We need the shaft that carries a mower's drive wheel and takes its torque from the gearbox. Measure z outward from the gearbox face.

The gearbox shaft is 8 mm, ends at z 22 and has a 3 mm cross hole at z 11 for a 16 mm long spring pin. A 6801 ball bearing (12 × 21 × 5, inner ring 14.9 outside) sits at z 19 to 24. A rubber lip seal for 12 mm follows at z 24.6 to 29.6. The metal wheel hub occupies z 35 to 52; its bore is 10 mm with two flats 8.4 apart. The housing leaves 21.8 mm of diameter from z 3 to the bearing.

Torque is 2.5 N·m running and 5 N·m peak. A landing puts 320 N on the wheel at z 44. Wet grass and fertiliser reach the outer end. The wheel must come off with a spanner. Yearly need: 40,000.

The seal runs on this shaft and its end stays wet, so it is stainless. Grade 303 cuts freely, which suits turning from bar.

The inner end is a sleeve, bored 8.02 mm over the gearbox shaft. Its 18 mm collar surrounds the whole 16 mm pin. At 5 N·m the pin sees 5,000 / 8 = 625 N in each shear plane. The pin also locates the axle lengthwise, so I leave 0.5 mm between shoulder and bearing; otherwise the two would fight. The shoulder is 14.5 mm across and can touch only the inner ring.

The landing load acts 22.5 mm beyond the bearing's middle: 7.2 N·m, or 53 MPa in the 12 mm journal with its 8 mm bore. The journal's end tapers so that the seal lip slides on. The taper begins at 11.2 mm, and a lip for 12 mm wants about 10 mm, or it may catch on the edge. The hub stops against this step, so I can't turn it down that far. Instead, the seal is fitted over a smooth steel cap that covers thread and seat: 10.05 mm bore to slip over the seat, 11.3 mm outside where it meets the journal, so that the lip steps down onto the taper, and tapered to a nose under 10 mm beyond the thread. The cap also passes the bearing's 12 mm bore, and comes off before the wheel goes on. It is a fitting tool, which anyone who changes a seal needs too.

Two milled flats drive the hub. The seat stops at z 51.5, half a millimetre inside the hub, so an M8 locknut and washer clamp the hub and not the seat's end.

The model, in FreeCAD:

```python
"""Axle."""

import FreeCAD as App
import Part
from FreeCAD import Vector

SHAFT_D = 8
BEARING_AT = 19
JOURNAL_D = 12
AXLE_START, COLLAR_D, COLLAR_END, SHOULDER_D = 4, 18, 16, 14.5
CROSS_PIN_D = 3
CROSS_PIN_AT = 11
SHOULDER_END = BEARING_AT - 0.5
SEAT_AT, SEAT_D, SEAT_FLATS, SEAT_END, AXLE_END = 35, 10, 8.4, 51.5, 64


def span(x0, x1, y0, y1, z0, z1):
    return Part.makeBox(x1 - x0, y1 - y0, z1 - z0, Vector(x0, y0, z0))


def both_sides(*shapes):
    return [*shapes, *(shape.mirror(Vector(0, 0, 0), Vector(1, 0, 0)) for shape in shapes)]


AXLE_BORE, RELIEF_D, RELIEF_W = 20, 6.2, 2
# The hub stops against the step at SEAT_AT; a fitting cap leads the seal's lip over it
AXLE_PROFILE = [(COLLAR_D / 2 - 0.5, AXLE_START), (COLLAR_D / 2, AXLE_START + 0.5), (COLLAR_D / 2, COLLAR_END), (SHOULDER_D / 2, COLLAR_END), (SHOULDER_D / 2, SHOULDER_END),
                (JOURNAL_D / 2, SHOULDER_END), (JOURNAL_D / 2, SEAT_AT - 1.2), (JOURNAL_D / 2 - 0.4, SEAT_AT), (SEAT_D / 2, SEAT_AT), (SEAT_D / 2, SEAT_END - 0.5), (SEAT_D / 2 - 0.5, SEAT_END),
                (RELIEF_D / 2, SEAT_END), (RELIEF_D / 2, SEAT_END + RELIEF_W), (4, SEAT_END + RELIEF_W), (4, AXLE_END - 0.9), (3.1, AXLE_END)]


def cross_hole():
    return Part.makeCylinder(CROSS_PIN_D / 2, 2 * COLLAR_D, Vector(-COLLAR_D, 0, CROSS_PIN_AT), Vector(1, 0, 0))


r, floor = SHAFT_D / 2 + 0.01, AXLE_START + AXLE_BORE
profile = [*AXLE_PROFILE, (0, AXLE_END), (0, floor + 1.4), (r, floor), (r, AXLE_START + 0.4), (r + 0.4, AXLE_START)]
points = [Vector(x, 0, z) for x, z in profile]
axle = Part.Face(Part.makePolygon(points + points[:1])).revolve(Vector(0, 0, 0), Vector(0, 0, 1), 360)
for flat in both_sides(span(SEAT_FLATS / 2, SEAT_D, -SEAT_D, SEAT_D, SEAT_AT, SEAT_END)):
    axle = axle.cut(flat)
axle = axle.cut(cross_hole())

result = axle.removeSplitter()
Part.show(result)
```
